The main switch and the earthing switch must never be closed together. A loose upright bar between their shafts sees to that, and this cam on the earthing shaft works it.

Heights are from the earthing shaft's axis; the shaft is 25 mm thick. The bar stands straight above, 12 mm in diameter and 92 long, with ball ends of radius 6. A beam that guides it begins at 25. An earthing arm stands 9 mm to the right of the bar's axis.

On the main shaft above, a blocking sector has its rim at 112. In its open position a notch faces the bar, and a bar seated there would reach 116.3. With earthing open, the bar's top must drop below 112. As the earthing shaft turns through its 89°, the top must rise to 115 and stay there.

In normal use the cam lifts only the bar's weight, about 0.8 N, because another stop, between the two levers' linkages, catches a wrongly pulled lever first. But if the main switch's spring breaks or a contact sticks, its lever can stand at open while its shaft is still 30° short. Then only the bar holds the earthing lever, and 250 N at that lever's knob puts 106 N·m on the earthing shaft. 300 a year.

Two heights of the bar define this cam. For a top at 115, a 92 mm bar has to stand on a rim of 115 − 92 = 23 mm radius. That also passes 2 mm under the guiding beam, and leaves the bar 1.3 mm short of its seat in the upper notch.

For the low position the rim has a V notch, 5.6 mm deep and 110° wide. The ball settles with its tip 18.7 mm from the axis, so the bar's top stands at 110.7, 1.3 below the blocking rim. If the main shaft has turned, that rim holds the bar down in the V, and the earthing shaft can't leave its open position.

The wide V gives flanks that lift the ball as the cam turns. After about 17° the bar is on the round rim, and it stays up for the rest of the swing.

A 5 mm disc of S355, laser-cut, is enough. When the bar alone holds the earthing lever, the ball's force on the flank passes 16.3 mm from the shaft's axis, so it is 106 / 0.0163 = 6500 N. The steel yields under the ball until it bears on about 7 mm², at 900 N/mm². That dent is 0.2 mm deep, while the bar needs 3 mm to get past the blocking rim. A 3 mm fillet weld round one face carries the torque at about 50 N/mm². Between the notch and the 25.2 bore, 4.8 mm remains. The cam is welded to the shaft, and its rim is masked from the paint.

The part in OpenSCAD (millimetres):

```openscad
// Interlock cam, about the earthing shaft's axis, which lies along x.
// Drawn with the notch down; with earthing open, it points up at the bar.

$fn = 96;

SHAFT_HOLE = 25.2;
CAM_R = 23;
CAM_T = 5;
CAM_NOTCH = 110;
NOTCH_DEPTH = 5.6;

// The (y, z) of a point at that radius and angle.
function polar(radius, angle) = [-radius * sin(angle), -radius * cos(angle)];

module notch() {
    polygon([
        [0, 0],
        polar(CAM_R, CAM_NOTCH / 2),
        polar(CAM_R, -CAM_NOTCH / 2)
    ]);
}

module cam() {
    rotate([90, 0, 90])
        linear_extrude(CAM_T, center = true)
            difference() {
                circle(CAM_R);
                circle(d = SHAFT_HOLE);
                translate([0, NOTCH_DEPTH - CAM_R])
                    notch();
            }
}

cam();
```
